Two load-bearing legs reach forward from the body of a pallet truck. This part joins their roots and carries the sensor that measures fork height.

Datum: x from the fork face, forward positive; y from the centre line; z from the floor (mm).

- Leg roots: inner faces at y ±136, from z 22 to 72 and x -162 to -54.
- Load: with the drive wheel turned across, it can push sideways with 2.4 kN. Half of that may act on each leg at x 660.
- Sensor: seats against a face at x -70, with two M5 screws at y 2 and 98, z 48. Its lead and plug need a 16 mm passage at y 118, z 48.
- Room: the steered drive sweeps to x -116 behind. A cover starts at z 73 above. Keep 20 mm off the floor.
- Quantity: 200 a year, for dry halls.

A side push of 1.2 kN at x 660 acts 745 mm ahead of the tie's middle, so each leg can turn its root with 0.9 kN m. I let the tie take that alone. A flat bar 50 mm high and 30 mm deep has 7,500 mm³, which gives 120 MPa at its ends. The weakest place is the lead's hole near one end: 34 mm of height remains there, and the stress is about 150 MPa. S355 carries that well.

The bar is sawn to 272 mm and fits between the roots at their full height, so it can be welded to them. Its rear face at x -100 stays 16 mm clear of the drive. The sensor's two M5 threads are blind, 11 mm deep, in the front face.

The model, in build123d:

```python
"""Leg tie."""

import math
from functools import cache
from build123d import *

HALF = 400
WALL = 6
INSIDE = HALF - WALL
SILL = 22
WIRE_Y = 50
WIRE_PITCH = 96
REEL_Z = 48
REEL_LEAD_Y = 118
FORK_Y = 265
LEG_H = 50
LEG_ROOT = INSIDE - FORK_Y
LEG_TIE_X = -70
LEG_TIE_T = 30
X = Vector(1, 0, 0)
CUT, SIDES = Mode.SUBTRACT, (-1, 1)
PITCH = {3: 0.5, 4: 0.7, 5: 0.8, 6: 1, 8: 1.25, 10: 1.5, 12: 1.75, 16: 2}


def flank(y):
    """A sketch plane for (x, z); it extrudes toward -y."""
    return Plane.XZ.offset(-y)


def aim(at, way, x_dir=None):
    """A place whose z points that way."""
    return Location(Plane(origin=Vector(at), z_dir=Vector(way), x_dir=x_dir))


def rod(d, at, way, long):
    return Solid.make_cylinder(d / 2, long, Plane(origin=Vector(at), z_dir=Vector(way)))


def holes(d, mouths, way, deep):
    add([rod(d, at, way, deep) for at in mouths], mode=CUT)


def blind(d, mouths, way, deep, core=None):
    """Blind tapped or reamed holes, with the drill's run-out and point below."""
    core = core or d - PITCH[d]
    end = deep + (3 * PITCH[d] if core < d - 0.35 else 1.5)
    tool = lathe([(0, 0), (d / 2, 0), (d / 2, deep), (core / 2, deep), (core / 2, end), (0, end + 0.3 * core)])
    add([aim(at, way) * tool for at in mouths], mode=CUT)


def chamfered(profile):
    points = []
    for k, p in enumerate(profile):
        if len(p) == 2:
            points.append(p)
            continue
        for q in (profile[k - 1], profile[(k + 1) % len(profile)]):
            share = p[2] / math.dist(p[:2], q[:2])
            points.append((p[0] + (q[0] - p[0]) * share, p[1] + (q[1] - p[1]) * share))
    return points


def lathe(profile):
    """The half section (radius, height), revolved about z."""
    return Solid.revolve(Face(Wire.make_polygon([(r, 0, z) for r, z in chamfered(profile)])), 360, Axis.Z)


@cache
def make_leg_tie():
    with BuildPart() as tie:  # joins the two legs' roots, and carries the height encoder
        with BuildSketch(flank(0)):
            with Locations((LEG_TIE_X - LEG_TIE_T / 2, SILL + LEG_H / 2)):
                Rectangle(LEG_TIE_T, LEG_H)
        extrude(amount=FORK_Y - LEG_ROOT, both=True)
        holes(16, [(LEG_TIE_X, REEL_LEAD_Y, REEL_Z)], -X, LEG_TIE_T)
        blind(5, [(LEG_TIE_X, WIRE_Y + side * WIRE_PITCH / 2, REEL_Z) for side in SIDES], -X, 11)
    return tie.part


result = make_leg_tie()
```
